This is the frame of a pair of locking pliers, 200,000 a year, used in damp workshops; the datum is its tail end on the axis of an M10 × 1.5 adjusting screw, with y toward the jaws and x toward the handle's back. The screw pushes a link's round heel (12.6 mm diameter, 5 mm thick) along the axis between y = 20 and 49, and the heel presses back with 17.8 kN along the screw and 7.6 kN toward +x; an 8 mm pin across the heel must stay captive while the link swings out on the −x side. A fixed jaw's 6.5 mm tang is held by 6.5 mm rivets at (0, 162.5) and (0, 131.5), with its back at x = 7.8 for y = 130 and 9.2 for y = 155, a moving jaw 6.2 mm thick turns on a 6.85 mm pivot at (−10, 147) that carries 24 kN, and a spring hooks on at (5.6, 81.4) with 22 N.

One sheet can be jaw clevis, heel guide and nut at once. I use 16MnCr5, 2.5 mm thick, blanked and pressed to a trough. Its lips and tail are rolled shut and the tail's seam is welded while soft; it is then tapped, carburised and nickel plated.

At the jaws the trough is 6.6 mm wide inside, so the tang has 0.05 mm a side. Toward the tail it swells to a tube 15.8 mm wide with 5.3 mm corners. That leaves a flat floor at least as wide as the 5 mm heel over its whole travel, and the floor takes the side thrust.

The slot between the lips is 5.6 mm wide: the link passes, the 8 mm pin doesn't. The lips blend into the walls over 23 mm, with no notch in the pulled edge. The tail is 12 mm across with 13 mm of thread. A tab lanced from the back holds the spring, so no extra piece is needed.

The part in CadQuery (millimetres):

```python
"""Fixed handle."""

import math
import cadquery as cq

JAW_PIVOT = (-10, 147)
TANG_RIVETS = [(0, 162.5), (0, 131.5)]
FIXED_SHEET = 2.5
INSIDE_W = 6.6
TROUGH_OPEN = -45
FIXED_W = INSIDE_W + 2 * FIXED_SHEET
JAW_RIVET = (6.85, 7, 8.2, 2.2)
RIVET = (6.35, 6.5, 8.2, 2.2)
TUBE_X = 8.8
TAIL_D = 12
TAIL_L = 8
TUBE_W, CORNER_R = 15.8, 5.3  # they leave a flat floor as wide as the link's heel
TAPER_Y, SWELL_Y = 46, 120  # between them the walls run straight, so that their pulled edges aren't bent as well
LIP_Y, LIP_END, LIP_UNFOLD = 57, 80, 8.6  # the lips unfold into the walls at a blended step, with no notch in the pulled edge
SLOT_Y, SLOT_W = 16, 5.6  # between the lips
FIXED_SIDE = [(-10.1, 68.5, 2), (-9.4, 65, 14), (-9.4, 0, 0), (14, 0, 0), (14, 174.3, 0), (-3, 171.3, 50), (-27, 160.5, 17), (-20.7, 135, 100), (-15.5, 108, 200)]
FIXED_BACK = [(9.7, SWELL_Y, 0), (12.3, 166, 60), (9.3, 184, 0)]
SWELL_BACK = [(TUBE_X, LIP_END), (TUBE_X, 93), (9, 106), FIXED_BACK[0][:2]]
NECK = [(9.5, 6.1, -6.1, 12.2, 6), (12, 6.7, -7, 13.2, 5.9), (15, 8.1, -8.5, 15.1, 5.5), (18, TUBE_X, -TUBE_X, TUBE_W, CORNER_R)]
TAB_ROOT = (TUBE_X, 86)
TAB_L = 9
TAB_W = 2.5
TAB_ANGLE = 35
THREAD_D = 10


def rounded(corners):
    """A wire along corners (x, y, radius), sharp at its two ends."""
    line = cq.Workplane("XY").moveTo(*corners[0][:2])
    for before, (x, y, radius), after in zip(corners, corners[1:], corners[2:]):
        corner = cq.Vector(x, y)
        back = (cq.Vector(*before[:2]) - corner).normalized()
        ahead = (cq.Vector(*after[:2]) - corner).normalized()
        reach = radius / math.tan(back.getAngle(ahead) / 2)
        start, end = corner + back * reach, corner + ahead * reach
        line = line.lineTo(start.x, start.y)
        if radius:
            line = line.tangentArcPoint((end.x, end.y), relative=False)
    return line.lineTo(*corners[-1][:2]).wire()


def trough(back, front, width, radius, inset):
    """Across a handle, from its back to its front, with four round corners."""
    if 2 * radius < width:
        shape = cq.Sketch().rect(back - front - 2 * inset, width - 2 * inset).vertices().fillet(radius - inset).reset()
    else:
        shape = cq.Sketch().circle(width / 2 - inset)
    return shape.moved(cq.Location((back + front) / 2, 0, 0))


def section(y, back, front, width, radius, inset):
    """The wire of a trough at y along the handle."""
    place = cq.Workplane("XZ", origin=(0, y, 0)).plane.location
    return trough(back, front, width, radius, inset).faces().val().outerWire().moved(place)


def eased(first, last):
    """(y, size) at even steps between two, the size blending smoothly from the one to the other."""
    return [(first[0] + (last[0] - first[0]) * i / 6, first[1] + (last[1] - first[1]) * math.sin(i * math.pi / 12) ** 2) for i in range(7)]


def fixed_rows():
    """The sections of tail, neck, tube, lips and swell."""
    def tapered(y, back=TUBE_X, front=-TUBE_X):
        return y, back, front, TUBE_W - (TUBE_W - FIXED_W) * (y - TAPER_Y) / (SWELL_Y - TAPER_Y), CORNER_R

    tail = (TAIL_D / 2, -TAIL_D / 2, TAIL_D, TAIL_D / 2)
    lips = [tapered(y, front=front) for y, front in eased((LIP_Y, -TUBE_X), (LIP_END, -TUBE_X - LIP_UNFOLD))]
    swell = [tapered(y, back, TROUGH_OPEN) for back, y in SWELL_BACK]
    return [
        [(0, *tail), (TAIL_L, *tail)],
        [(TAIL_L, *tail), NECK[0]],
        NECK,
        [NECK[-1], tapered(TAPER_Y)],
        [tapered(TAPER_Y), tapered(LIP_Y)],
        lips,
        swell,
    ]


def fixed_form(inset):
    """The fixed handle as a solid: its outside at inset 0, its inside at inset FIXED_SHEET."""
    form = cq.Workplane("XY")
    for rows in fixed_rows():
        form = form.union(cq.Workplane(obj=cq.Solid.makeLoft([section(*row, inset) for row in rows])))
    swept = (
        cq.Workplane("XZ", origin=(0, SWELL_Y, 0))
        .placeSketch(trough(FIXED_BACK[0][0], TROUGH_OPEN, FIXED_W, CORNER_R, inset))
        .sweep(rounded(FIXED_BACK), transition="transformed")
    )
    return form.union(swept)


def tab_wedge(inset):
    """The room that the lanced tab leaves behind it at inset 0; with the tab at inset FIXED_SHEET."""
    return (
        cq.Workplane("XY")
        .polyline([(-inset, 0), (-inset, -TAB_L), (TAB_L, -TAB_L)])
        .close()
        .extrude(TAB_W / 2, both=True)
        .rotate((0, 0, 0), (0, 0, 1), -TAB_ANGLE)
        .translate((*TAB_ROOT, 0))
    )


# the side's outline starts and ends at its sharp corner by the tail
side = rounded(FIXED_SIDE[2:] + FIXED_SIDE[:3]).extrude(TUBE_W, both=True)
slot = (
    cq.Workplane("YZ")
    .center((SLOT_Y + LIP_END) / 2, 0)
    .slot2D(LIP_END - SLOT_Y, SLOT_W)
    .extrude(-2 * TUBE_X)
)
thread = cq.Workplane("XZ").circle(THREAD_D / 2).extrude(-NECK[-1][0])
jaw_hole = cq.Workplane("XY").pushPoints([JAW_PIVOT]).circle(JAW_RIVET[1] / 2).extrude(TUBE_W, both=True)
tang_holes = cq.Workplane("XY").pushPoints(TANG_RIVETS).circle(RIVET[1] / 2).extrude(TUBE_W, both=True)

handle = (
    fixed_form(0)
    .cut(fixed_form(FIXED_SHEET).cut(tab_wedge(FIXED_SHEET)))
    .cut(tab_wedge(0))
    .intersect(side)
    .cut(slot)
    .cut(thread)
    .cut(jaw_hole)
    .cut(tang_holes)
)

result = handle
```
